One washer design has to close two joints on a tracked carrier, each drawn up by an M8 ISO 10642 screw on its axis. At the rear wheel it clamps the inner ring of a 6204 bearing, 20 mm bore and about 28.5 mm across its face. The outer ring, flush with it, turns, and so does a wheel disc with a 39 mm hole around the washer. At the flipper it holds a hub on its shaft: it bears on the floor of a recess 56 mm wide and 17.5 mm deep. In that floor is a 30 mm counterbore, 1.5 mm deep, and the shaft's end lies 2 mm below the floor and must not be touched. Both places see rain and grit. Each carrier has two of each joint, so 240 washers a year.

Two diameters serve both joints. A 28 mm step, 1 mm high, presses on the bearing's inner ring and lifts the 38 mm flange clear of the turning outer ring. The flange then covers most of the bearing, with 0.5 mm of air to the disc's 39 mm hole. At the flipper the same step drops into the 30 mm counterbore and stays 1 mm short of the shaft, while the flange bears on the recess floor.

The washer is 7 mm thick over all. The countersink for the M8 head is 18.1 mm wide and 4.55 mm deep, which leaves about 2.4 mm of straight hole under it. It is a plain turned part, so I use free-cutting steel, zinc plated and passivated yellow against the wet, with 0.4 mm chamfers.

The part in CadQuery (millimetres):

```python
"""End washer."""

import cadquery as cq

CLEAR = {3: 3.4, 4: 4.5, 5: 5.5, 6: 6.6, 8: 9, 10: 11}  # ISO 273 clearance holes
COUNTERSINK = {4: 9.1, 5: 11.3, 6: 13.6, 8: 18.1}  # for ISO 10642 heads
WASHER_D, WASHER_T = 38, 7

spigot = cq.Workplane("XY").circle(28 / 2).extrude(1).faces("<Z").edges().chamfer(0.4)

washer = (
    cq.Workplane("XY", origin=(0, 0, 1))
    .circle(WASHER_D / 2)
    .extrude(WASHER_T - 1)
    .edges("%CIRCLE")
    .chamfer(0.4)
    .union(spigot)
    .faces(">Z")
    .workplane(origin=(0, 0, WASHER_T))
    .cskHole(CLEAR[8], COUNTERSINK[8], 90)
)

result = washer
```
